Design the upright that hangs a stabiliser's roll motor from its pan arm. Measure down from the arm's axis and back from your front face.

- **Arm:** 26 wide, 30 high, rounded corners, running front to back. The upright slides on it and is locked by a cam lever on an M3 screw. The lead screw's nut bolts on with an M3, 21 down, 16.5 back. It is 8 wide and 7 thick and reaches 31 down, and an 8 mm square lead guide lies ahead of it.
- **Motor:** axis 175 down, seat 6 back, body 54 across behind it. Pilot 42 × 2.5, four M2.5 threads on the diagonals of a 46.5 circle, shaft head 31.8 across. Its lead duct starts 13 back, 13.9 wide and reaching 30.9 above the axis, and grows to 14.6 and 31.2 at the motor's rear.
- **Roll stop:** a 10 mm bumper hangs 32.5 below the axis and reaches 4.5 back. Stop it 110 degrees either way.
- **Controller:** 31 × 94, centred 81 down, seat 15.5 back, M2 holes at ±12.6, ±42.5. Port panel 19 × 76 in the right wall, 64 down, 13.2 back. Behind it the wall needs openings 8.4 wide: for D-Bus 48 down and 8.4 long, USB 60 down and 12 long, CAN 72 down and 9.4 long, and the aerial 90.5 down and 13 long; and a 3 mm hole for the bind button, 81 down.

A sheet-metal cover shuts the front. Bending is 8 N m. 3,000 a year.

A clamp, a board housing and a motor mount in one piece suit die casting at 3,000 a year. I use A380 with 1.6 mm walls and 1 degree of draft.

The body is a channel, 38 wide and 32 deep, open to the front so that the board goes in and the die opens simply. The metal cover closes it against twist. Beside the port windows about 670 mm³ is left without the cover, and 8 N m gives 12 MPa.

At the top an eye surrounds the arm, with walls of 4.4 mm above it, 3.4 mm below it and 2.2 mm beside the cored clamp lug. It is finished to 26.12 × 30.12, and a 1 mm slit lets the lever close it.

The 6 mm motor ring is machined for the pilot, with a 35 mm bore round the shaft's head. Above it the ring widens to a 37 mm radius, and the shoulders of that fan meet the bumper at 110 degrees. A notch in the foot clears the lead duct.

Cast ledges carry the board and the nut. Seats and threads are masked before painting.

The model, in FreeCAD:

```python
"""Upright. x runs to the right, y back, z up; the origin lies 71 above the arm's axis and 145.5 ahead of the front face."""

import math
import FreeCAD as App
import Part
from FreeCAD import Vector

DROP = 246  # from the origin down to the roll motor's axis
ROLL_STOP = 110
BOND = 0.1  # taken off the corner radius of the eye's lead-in
LEAD_IN = 0.4
SHUT_OFF = 3.5  # the lean of faces on which a mould's halves shut
STOCK = 0.5  # on the machined faces of castings
SLIT = 1
PITCH = {2: 0.4, 2.5: 0.45, 3: 0.5, 4: 0.7, 5: 0.8, 8: 1}
CLEAR = {2: 2.4, 2.5: 2.9, 3: 3.4, 4: 4.5, 5: 5.5}
SUNK_HEAD = 2.24  # of the thread's diameter
MOTOR_D = 54
PILOT_PLAY = 0.05
FRONT_BEARING, FRONT_Z = (30, 42, 7), -2.5  # 6806: 2900 N static against 340 N in roll; it locates the shaft, and stands out as the motor's pilot
CAP_PCD = 46.5
DUCT_W = 14.6
DUCT_R = 31.2
BOARD_T = 1
RING_T, RING_BORE = 6, 35  # the ring of a link that a motor is bolted to
ARM_W = 26
ARM_H = 30
ARM_R = 6
ARM_Z = -71
SOCKET_R = 5.2
UPRIGHT_Y, UPRIGHT_DEPTH, UPRIGHT_W, UPRIGHT_WALL = 145.5, 32, 38, 1.6
EYE_WALL, EYE_PLAY, EYE_LUG_X, EYE_LEDGE, EYE_SLIT_Z, EYE_SCREW_X = 4.5, 0.12, -23, -55.5, -62.5, -18.2
ROOM_TOP, ROOM_BOTTOM = -89.5, -216
NUT_W = 8
NUT_Y = 162
NUT_SCREW_Z = -92
NUT_TAIL_Z = -98
MAIN_Z = -152
MAIN_Y = 161
MAIN_SCREW = (12.6, 42.5)
PORTS, PORT_W = {"D-Bus": (33, 8.4), "USB": (21, 12), "CAN": (9, 9.4)}, 8.4  # up the main board's edge, and long
BIND_Y, BIND_D, AERIAL_Y, AERIAL_WINDOW = 0, 3, -9.5, 13
COVER_SINK = 3.6
COVER_SCREWS = [(a * 14, z) for a in (1, -1) for z in (-101, -203)]
PANEL, PANEL_Z = (19, 76, 1.5), -135
FAN_R = 37
BUMPER = (10, 6)
X = Vector(1, 0, 0)
Y = Vector(0, 1, 0)
Z = Vector(0, 0, 1)
BOTH = (1, -1)


def polar(r, angle, z=0):
    return Vector(r * math.cos(math.radians(angle)), r * math.sin(math.radians(angle)), z)


def square_on(pcd, z=0):
    return [polar(pcd / 2, 45 + 90 * k, z) for k in range(4)]


def across_y(y):
    """A sketch plane with the piece's x and z, whose normal is -y."""
    return App.Placement(Vector(0, y, 0), App.Rotation(X, 90))


def line(a, b):
    return Part.LineSegment(a, b).toShape()


def arc(a, b, c):
    return Part.Arc(a, b, c).toShape()


def rounded(corners, grow=0):
    """The edges through (u, v) corners, moved outward by grow; a third figure rounds that corner."""
    corners = list(corners)
    if sum(a[0] * b[1] - a[1] * b[0] for a, b in zip(corners, corners[1:] + corners[:1])) < 0:
        corners.reverse()
    points = [Vector(c[0], c[1], 0) for c in corners]
    ways = [(b - a).normalize() for a, b in zip(points, points[1:] + points[:1])]
    bends = []
    for corner, point, before, after in zip(corners, points, ways[-1:] + ways[:-1], ways):
        turn = before.x * after.y - before.y * after.x
        tip = point + (before - after) * (grow / turn)
        if len(corner) < 3:
            bends.append([tip])
            continue
        radius = corner[2] + math.copysign(1, turn) * grow
        leg = radius * abs(turn) / (1 + before.dot(after))
        inward = after - before
        centre = tip + inward * (radius / abs(turn))
        inward.normalize()
        bends.append([tip - before * leg, centre - inward * radius, tip + after * leg])
    edges = []
    for bend, following in zip(bends, bends[1:] + bends[:1]):
        if len(bend) == 3:
            edges.append(arc(*bend))
        edges.append(line(bend[-1], following[0]))
    return edges


def outline(*corners):
    """Draws the wire through (u, v) corners, for any growth."""
    return lambda grow: Part.Wire(rounded(corners, grow))


def rectangle(u, v, width, height, radius):
    a, b = width / 2, height / 2
    return outline((u + a, v - b, radius), (u + a, v + b, radius), (u - a, v + b, radius), (u - a, v - b, radius))


def mirrored(half):
    """The corners of a whole outline from those on its +u side."""
    return [*half, *[(-u, *rest) for u, *rest in reversed(half)]]


def prism(plane, draw, amount, taper=0):
    """A solid from the wire draw(0) on a plane, amount along the normal; a positive taper narrows it."""
    if taper:
        far = draw(-abs(amount) * math.tan(math.radians(taper))).translated(Vector(0, 0, amount))
        solid = Part.makeLoft([draw(0), far], True, True)
    else:
        solid = Part.Face(draw(0)).extrude(Vector(0, 0, amount))
    solid.Placement = plane
    return solid


def block(x, y, z):
    return Part.makeBox(*(abs(b - a) for a, b in (x, y, z)), Vector(min(x), min(y), min(z)))


def drilled(points, way, d, depth, taper=0):
    """Holes from points on a face, along way."""
    if taper:
        end = d / 2 - depth * math.tan(math.radians(taper))
        return [Part.makeCone(d / 2, end, depth, p, way) for p in points]
    return [Part.makeCylinder(d / 2, depth, p, way) for p in points]


def bored(points, way, profile):
    corners = [Vector(d / 2, 0, z) for d, z in profile]
    tool = Part.Face(Part.makePolygon(corners + corners[:1])).revolve(Vector(0, 0, 0), Z, 360)
    return [tool.transformed(App.Placement(p, App.Rotation(Z, way)).toMatrix()) for p in points]


def tapped(points, way, d, depth):
    """Blind threads: the tap drill goes two pitches deeper."""
    core, end = round(d - PITCH[d], 2), depth + 2 * PITCH[d]
    return bored(points, way, [(0, -0.5), (d, -0.5), (d, depth), (core, depth), (core, end), (0, end + 0.3 * core)])


def sunk(points, way, d, depth):
    """Countersunk clearance holes for ISO 10642."""
    head = SUNK_HEAD * d
    return bored(points, way, [(0, -1), (head, -1), (head, 0), (CLEAR[d], (head - CLEAR[d]) / 2), (CLEAR[d], depth), (0, depth)])


def cut_all(shape, tools):
    for tool in tools:
        shape = shape.cut(tool)
    return shape


PILOT_D = FRONT_BEARING[1] + PILOT_PLAY


def motor_ring(face):
    """The pilot recess, bore and screw holes of a link's ring; face lies on the motor's side."""
    front = App.Placement(face - Y * RING_T, App.Rotation(X, 90))
    return [
        *drilled([face], -Y, PILOT_D, 0.3 - FRONT_Z),
        *drilled([face], -Y, RING_BORE, RING_T + 2),
        *sunk([front.multVec(p) for p in square_on(CAP_PCD)], Y, 2.5, RING_T),
    ]


RING_Y = UPRIGHT_Y + RING_T
MAIN_SCREWS = [Vector(a * MAIN_SCREW[0], MAIN_Y, MAIN_Z + b * MAIN_SCREW[1]) for a in BOTH for b in BOTH]
COVER_TAPS = [Vector(x, UPRIGHT_Y, z) for x, z in COVER_SCREWS]
PANEL_Y, PANEL_X = MAIN_Y - BOARD_T - 1.3, UPRIGHT_W / 2 - 0.6
UPRIGHT_DRAFT = 1


def duct_notch():
    """In the upright's foot, for the roll motor's duct."""
    return prism(across_y(RING_Y + STOCK), rectangle(0, DUCT_R - 0.4 - DROP - 3, DUCT_W - 0.8, 6, 2.2), -UPRIGHT_DEPTH, -SHUT_OFF)


def upright_body(grow):
    """The upright's outline, arched over the roll motor."""
    half, eye_top, eye_half = UPRIGHT_W / 2, ARM_Z + ARM_H / 2 + EYE_WALL, ARM_W / 2 + EYE_WALL
    arch, foot = MOTOR_D / 2 + 0.5, 44 / 2 - DROP
    *edges, sill = rounded([(half, foot, 1), (half, ARM_Z, 20), (eye_half + 0.5, eye_top, ARM_R + EYE_WALL), (EYE_SCREW_X + 4.6, eye_top, 2), (EYE_SCREW_X + 4.6, EYE_LEDGE + 0.9), (EYE_LUG_X, EYE_LEDGE + 0.9, 1.2),
                            (EYE_LUG_X, ARM_Z - 3, 3), (-half, ARM_Z - 9, 3), (-half, foot, 1)], grow)
    axis = Vector(0, -DROP, 0)
    rise = foot + 1 + DROP
    centre = Vector(math.sqrt((arch + 1) ** 2 - rise**2), foot + 1, 0)
    way = (axis - centre).normalize()
    right = [centre + d * (1 + grow) for d in (way, (way - Y).normalize(), -Y)]
    left = [Vector(-p.x, p.y, 0) for p in reversed(right)]
    edges += [
        line(sill.Vertexes[0].Point, left[0]),
        arc(*left),
        arc(left[-1], axis + Y * (arch - grow), right[0]),
        arc(*right),
        line(right[-1], sill.Vertexes[-1].Point),
    ]
    return Part.Wire(edges)


def upright_ring(grow):
    """The motor's ring; its shoulders stop the roll."""
    reach = 90 - (180 - ROLL_STOP)
    axis, away = Vector(0, -DROP, 0), BUMPER[0] / 2 - grow
    outer, inner = FAN_R + grow, MOTOR_D / 2 + grow
    tip, root = [axis + polar(away, reach + 90) + polar(math.sqrt(r**2 - away**2), reach) for r in (outer, inner)]
    left_tip, left_root = [Vector(-p.x, p.y, 0) for p in (tip, root)]
    return Part.Wire([
        arc(tip, axis + Y * outer, left_tip),
        line(left_tip, left_root),
        arc(left_root, axis - Y * inner, root),
        line(root, tip),
    ])


def lug_slot(grow):
    u, v, r, reach = EYE_SCREW_X + 0.4, EYE_SLIT_Z - 3, 5 / 2 + grow, (17 - 5) / 2
    a, b = Vector(u + r, v - reach, 0), Vector(u + r, v + reach, 0)
    c, d = Vector(u - r, v + reach, 0), Vector(u - r, v - reach, 0)
    return Part.Wire([line(a, b), arc(b, Vector(u, v + reach + r, 0), c), line(c, d), arc(d, Vector(u, v - reach - r, 0), a)])


def upright_casting():
    front = across_y(UPRIGHT_Y)
    room = UPRIGHT_W / 2 - UPRIGHT_WALL
    casting = prism(front, upright_body, -UPRIGHT_DEPTH, UPRIGHT_DRAFT)
    casting = casting.fuse(prism(front, upright_ring, -RING_T - STOCK, UPRIGHT_DRAFT)).removeSplitter()

    tab = lambda z, inner: [(room, z - 3.5), (inner, z - 3.5, 2), (inner, z + 3.5, 2), (room, z + 3.5)]
    top, bottom = COVER_SCREWS[0][1], COVER_SCREWS[1][1]
    wall = [(room, ROOM_BOTTOM, 2), *tab(bottom, 11.3), *tab(top, 11.3), (room, ROOM_TOP, 2)]
    casting = casting.cut(prism(front, outline(*mirrored(wall)), UPRIGHT_WALL - UPRIGHT_DEPTH, UPRIGHT_DRAFT))

    back_y = UPRIGHT_Y + UPRIGHT_DEPTH - 1
    back = across_y(back_y)
    ledges = []  # for the main board and the balance nut
    for screw in MAIN_SCREWS:
        z = screw.z
        inner, outer = math.copysign(9, screw.x), math.copysign(room + 0.6, screw.x)
        ledge = outline((outer, z - 3), (inner, z - 3, 2), (inner, z + 3, 2), (outer, z + 3))
        ledges.append(prism(back, ledge, back_y - MAIN_Y, UPRIGHT_DRAFT))
    ledges.append(prism(back, rectangle(0, NUT_TAIL_Z + 4.5, 6.6, 16, 2.5), back_y - NUT_Y, UPRIGHT_DRAFT))
    for ledge in ledges:
        casting = casting.fuse(ledge)
    casting = casting.removeSplitter()

    tools = [
        prism(front, rectangle(0, ARM_Z - ARM_H / 2 - 3, NUT_W + 1.2, 12, 1.5), UPRIGHT_Y - NUT_Y, UPRIGHT_DRAFT),
        duct_notch(),
        prism(front, rectangle(0, ARM_Z, ARM_W - 0.6, ARM_H - 0.6, ARM_R), -UPRIGHT_DEPTH, UPRIGHT_DRAFT),
    ]
    wider = 2 * LEAD_IN  # the lead-in of the hole that the pan arm enters
    tools.append(prism(front, rectangle(0, ARM_Z, ARM_W + 2 * wider, ARM_H + 2 * wider, SOCKET_R + wider - BOND), -4 * LEAD_IN, 45))
    for y, way in ((UPRIGHT_Y, -1), (UPRIGHT_Y + UPRIGHT_DEPTH, 1)):  # the clamp's lug is cored to a web round its screw
        tools.append(prism(across_y(y), lug_slot, way * (UPRIGHT_DEPTH / 2 - 3.6), 3))
    tools += drilled([Vector(0, UPRIGHT_Y, -DROP)], Y, RING_BORE - 1, RING_T + STOCK, 2)
    return cut_all(casting, tools)


EYE_LOCK = Vector(EYE_SCREW_X, UPRIGHT_Y + UPRIGHT_DEPTH / 2, EYE_LEDGE)

ring_face = Vector(0, RING_Y, -DROP)
through = (UPRIGHT_Y, UPRIGHT_Y + UPRIGHT_DEPTH)
side = App.Placement(Vector(PANEL_X, 0, 0), App.Rotation(Vector(1, 1, 1), 120))  # y and z, with its normal along x

piece = cut_all(upright_casting(), [
    *drilled([ring_face], Y, MOTOR_D + 0.6, 2),
    *motor_ring(ring_face),
    prism(across_y(UPRIGHT_Y), rectangle(0, ARM_Z, ARM_W + EYE_PLAY, ARM_H + EYE_PLAY, SOCKET_R), -UPRIGHT_DEPTH),
    block((-30, EYE_SCREW_X + 4.6), through, (EYE_LEDGE, EYE_LEDGE + 2)),
    block((-30, 0), through, (EYE_SLIT_Z - SLIT / 2, EYE_SLIT_Z + SLIT / 2)),
    *drilled([EYE_LOCK], -Z, CLEAR[3], EYE_LEDGE - EYE_SLIT_Z),
    *tapped([Vector(EYE_LOCK.x, EYE_LOCK.y, EYE_SLIT_Z - SLIT / 2)], -Z, 3, 6.5),
    *tapped([Vector(0, NUT_Y, NUT_SCREW_Z)], Y, 3, 6),
    *tapped(MAIN_SCREWS, Y, 2, 6),
    *tapped(COVER_TAPS, Y, 2.5, 7.5),
    *drilled(COVER_TAPS, Y, COVER_SINK, 1, 45),  # the screws' cones reach through the thin cover
    prism(side, rectangle(PANEL_Y, PANEL_Z, PANEL[0] + 0.4, PANEL[1] + 0.4, 3.2), 2),
    *[prism(side, rectangle(PANEL_Y, MAIN_Z + y, PORT_W, length, 2.6), -3) for y, length in [*PORTS.values(), (AERIAL_Y, AERIAL_WINDOW)]],
    *drilled([Vector(PANEL_X, PANEL_Y, MAIN_Z + BIND_Y)], -X, BIND_D, 3),
])

result = piece.removeSplitter()
Part.show(result)
```
